We need the magnetic core of a 1000/5 A metering transformer. It surrounds a single primary conductor and carries 200 secondary turns.

Take the conductor's axis as datum, with the core centred on it. The insulated tunnel round the conductor reaches a radius of 35.7 mm. Tapes and winding need 4.0 mm in the bore, and 3.7 mm outside and on each end. That leaves the bare core a bore of at least 79.4 mm, an outside of at most 89 mm and a width of at most 25.8 mm.

At rated current and burden the winding must produce 1.8 V at 50 Hz. Total error must stay inside class 0.5, yet the core must saturate by five times rated current. It works indoors in 40 °C air and bears no load beyond its winding.

Its share of the cost is 2 US dollars, at 50,000 a year.

Two demands pull on the section: low flux for accuracy, and saturation at five times current. A ring of 80 mm bore, 88 mm outside and 25 mm width has 4 × 25 × 0.95 = 95 mm² of steel. At 1.8 V it runs at 1.8 / (4.44 × 50 × 200 × 95e-6) = 0.43 T. Five times that is 2.1 T, just past saturation at about 2.0 T. A 5 mm build would stop at 1.7 T.

The ring is coiled from 0.27 mm grain-oriented strip, about 14 turns, so the flux follows the grain and meets no cut. A gap of only 0.05 mm would take some 12 of the 1000 ampere-turns.

A spot weld holds the strip's end. Annealing at 800 °C under nitrogen then relieves the coiling strain. Nanocrystalline strip would magnetise more easily, but even at half the section, 0.1 kg of it costs about 2.5 dollars, more than the 2 allowed.

The part in CadQuery (millimetres):

```python
"""Core."""

import cadquery as cq

CORE_ID = 80
CORE_OD = 88
CORE_W = 25

bore = CORE_ID
outside = CORE_OD
wide = CORE_W

result = (
    cq.Workplane("XY")
    .circle(outside / 2)
    .circle(bore / 2)
    .extrude(wide / 2, both=True)
)
```
